The upright at the driven end of a small rotary chuck unit. It carries the spindle, the motor and one end of two guide rods. Heights are from the top of the base plate, which is 104 mm wide and 6.35 mm thick and takes screws from below.

- Spindle axis at 98.65 mm. Two flanged bearings, 12 x 21 x 5 mm, one from each face.
- Rods: 8 mm, 372 mm long, at 20 mm height, 30 mm to either side. Supports on the base clamp their far ends.
- Motor: 42.3 mm square, M3 holes on 31 mm, 22 mm pilot, shaft 24 mm long. It sits on the chuck side, about 66.8 mm under the spindle, and must slide to tension the belt. Its plug, 13.8 mm wide, stands out 8 mm sideways, over a rod.
- The belt runs on the other side, between 10.5 and 19.5 mm from the plate's face, and pulls with up to 50 N.

A tool head passes 70 mm above the spindle axis. 1,000 a year.

Two bearings need some distance between them, so the plate is thick: 12.7 mm 6061-T6, milled. Both sit in one through bore of 20.985 mm, which makes them coaxial without any adjustment. The rod seats, 8.03 mm, are cut in the same set-up, so the rods' near ends lie true to the spindle. They don't make the rods parallel to it: 0.03 mm of play over 12.7 mm lets a rod lean by about 0.9 mm over its 372 mm. The supports at the far ends do that, and must be lined up with the spindle before their screws are tightened.

That thickness spoils the motor's reach. Bolted to the face, its 24 mm shaft would come out only 11.3 mm and barely meet the belt. So the motor is let into a pocket 8 mm deep. The web left is 4.7 mm, and the shaft reaches 19.3 mm, across practically the whole belt. The pocket is 10 mm taller than it is wide, and the pilot and screw holes are slots, so the plate lets the motor slide 5 mm each way. Downward, though, the motor's plug meets the rod under it after about 1 mm. That still tensions the belt: 1 mm lengthens its path by 1.9 mm, or 0.8%, which is more than such a belt stretches. The 5 mm upward slacken it for fitting.

The rod holes clear the pocket by about 4 mm. Four M5 threads in the bottom edge take the base's screws. The top ends 27 mm above the axis, with 32 mm corner radii, well under the tool head.

The part in CadQuery (millimetres):

```python
"""Head plate. It lies flat, with the face toward the chuck at z = 0. y counts from the base's underside, 6.35 below this plate's bottom edge."""

import math
import cadquery as cq

PITCH = {2.5: 0.45, 3: 0.5, 4: 0.7, 5: 0.8, 6: 1.0}
TAP_DRILL = {2.5: 2.05, 3: 2.5, 4: 3.3, 5: 4.2, 6: 5.0}
CLEAR = {2.5: 2.7, 3: 3.4, 4: 4.5, 5: 5.5}
TAP_RUNOUT = 2  # pitches of drilled hole under a blind thread
DRILL_POINT = 140
LEAD_IN = 0.4
PLATE = 6.35
MOTOR_S = 42.3
MOTOR_P = 31
MOTOR_HOLES = [(a * MOTOR_P / 2, b * MOTOR_P / 2) for a in (-1, 1) for b in (-1, 1)]
HTD3 = dict(pitch=3, width=9, back=0.799, land=0.381, tooth=((0.45, 1.15), (0.95, 0)), groove=(2, 1.28), face=10.3, flange=1.2)
A_SLOT = 10
ROTARY_W = 104
ROTARY_BASE_T = PLATE
UPRIGHT_T, UPRIGHT_TOP, UPRIGHT_ROUND = 12.7, 132, 32
AXIS_Z = 105
HEAD_SCREWS, HEAD_THREAD = (-43, -28, 28, 43), 11
A_TEETH, A_BELT_TEETH, A_MOTOR_SEAT = (18, 54), 82, 23
A_MOTOR_SINK, A_POCKET_W, A_POCKET_R = 8, MOTOR_S + 1, 6.5  # the motor is let into the plate, so that its shaft runs through the belt
A_BEARING = dict(bore=12, outside=21, width=5, flange=23, flange_t=1.1)  # F6801ZZ
GUIDE_D = 8
GUIDE_Y = 30
SUPPORT_RISE = 20
GUIDE_Z = ROTARY_BASE_T + SUPPORT_RISE
SEAT_FIT = 0.015


def pitch_radius(belt, teeth):
    return teeth * belt["pitch"] / (2 * math.pi)


def centre_distance(belt, teeth, belt_teeth):
    """Of two pulleys in an endless belt."""
    small, large = (pitch_radius(belt, n) for n in teeth)
    distance = belt_teeth * belt["pitch"] / 4
    for _ in range(30):
        lean = math.asin((large - small) / distance)
        distance = (belt_teeth * belt["pitch"] - large * (math.pi + 2 * lean) - small * (math.pi - 2 * lean)) / (2 * math.cos(lean))
    return distance


A_MOTOR_Z = AXIS_Z - centre_distance(HTD3, A_TEETH, A_BELT_TEETH)


def drill_depth(size, depth):
    return depth + TAP_RUNOUT * PITCH[size]


def point_length(d):
    return d / 2 / math.tan(math.radians(DRILL_POINT / 2))


def tapped(size, depth):
    """The cutter for a blind tapped hole with the drill's point, from the origin along +y."""
    thread, drill = size / 2, TAP_DRILL[size] / 2
    end = drill_depth(size, depth)
    return (
        cq.Workplane("XY")
        .polyline([(0, 0), (thread, 0), (thread, depth), (drill, depth), (drill, end), (0, end + point_length(2 * drill))])
        .close()
        .revolve(360, (0, 0), (0, 1))
    )


HEAD_SLOTS = [(x, A_MOTOR_Z + z) for x, z in MOTOR_HOLES]
GUIDES = [(-GUIDE_Y, GUIDE_Z), (GUIDE_Y, GUIDE_Z)]
GUIDE_SEAT = GUIDE_D + 0.03
BEARING_SEAT = A_BEARING["outside"] - SEAT_FIT

motor_pocket = (
    cq.Workplane("XY", origin=(0, A_MOTOR_Z, 0))
    .rect(A_POCKET_W, A_POCKET_W + A_SLOT)
    .extrude(-A_MOTOR_SINK)
    .edges("|Z")
    .fillet(A_POCKET_R)
)

plate = (
    cq.Workplane("XY", origin=(0, ROTARY_BASE_T, -UPRIGHT_T))
    .box(ROTARY_W, UPRIGHT_TOP - ROTARY_BASE_T, UPRIGHT_T, centered=(True, False, False))
    .edges("|Z and >Y")
    .fillet(UPRIGHT_ROUND)
    .faces(">Z")
    .workplane(origin=(0, 0, 0))
    .pushPoints([(0, A_MOTOR_Z)])
    .slot2D(A_SLOT + A_MOTOR_SEAT, A_MOTOR_SEAT, 90)
    .cutThruAll()
    .faces(">Z")
    .workplane(origin=(0, 0, 0))
    .pushPoints(HEAD_SLOTS)
    .slot2D(A_SLOT + CLEAR[3], CLEAR[3], 90)
    .cutThruAll()
    .cut(motor_pocket)
)

# seats, bored through with a lead-in; the bearings' has one at each face
plate = (
    plate.faces(">Z")
    .workplane(origin=(0, AXIS_Z, 0))
    .cskHole(BEARING_SEAT, BEARING_SEAT + 2 * LEAD_IN, 90)
    .faces("<Z")
    .workplane(origin=(0, AXIS_Z, -UPRIGHT_T))
    .cskHole(BEARING_SEAT, BEARING_SEAT + 2 * LEAD_IN, 90)
    .faces(">Z")
    .workplane(origin=(0, 0, 0))
    .pushPoints(GUIDES)
    .cskHole(GUIDE_SEAT, GUIDE_SEAT + 2 * LEAD_IN, 90)
)

for x in HEAD_SCREWS:
    plate = plate.cut(tapped(5, HEAD_THREAD).translate((x, ROTARY_BASE_T, -UPRIGHT_T / 2)))

result = plate
```
